In a robot wrist a mitre gear sits on a 25 mm drive tube, and its thrust, up to about 500 N, has to reach a ball bearing on the same tube. Between the bearing's inner ring and the end of the gear's hub there is a gap of 13 mm. The inner ring is about 32 mm across at its face, and the hub's end face is 29 mm, with the gear's 5 mm keyway cut right through it on one side. The bearing's outer ring belongs to another body and must not be touched. Everything turns together at up to 4500 rpm in fluid grease. Make 20 a year.

A plain ring fills the gap. Its length is the 13 mm, and it sets where the gear stands, so both faces must be square to the bore.

The bore is 25.2 mm: it slides over the tube without force and still runs nearly true. The outside is 31 mm, just inside the edge of the inner ring, so it cannot rub on the outer one, and it covers the hub's whole end face.

The thrust is carried on the ring between 25.2 and 29 mm, 162 mm² less about 10 for the keyway, which gives 500/152 = 3.3 MPa. Unhardened C45 is enough, since nothing slides on it. It is turned from bar, bored and parted off; grease protects it, so it has no coating.

The model, in CadQuery:

```python
"""Tube spacer. Leads the thrust of the A5 tube's gear into the nose bearing."""

import cadquery as cq

PILOT_L = 5
NECK_X = -270
CROSS_X = {"A5": -210, "A6": -150}
MITRE_BACK = 42
NOSE_BEARING = (25, 47, 12)

bore_d = NOSE_BEARING[0] + 0.2
d = 31
z1 = CROSS_X["A5"] - MITRE_BACK - NECK_X - PILOT_L

result = cq.Workplane("XY").circle(d / 2).circle(bore_d / 2).extrude(z1)
```
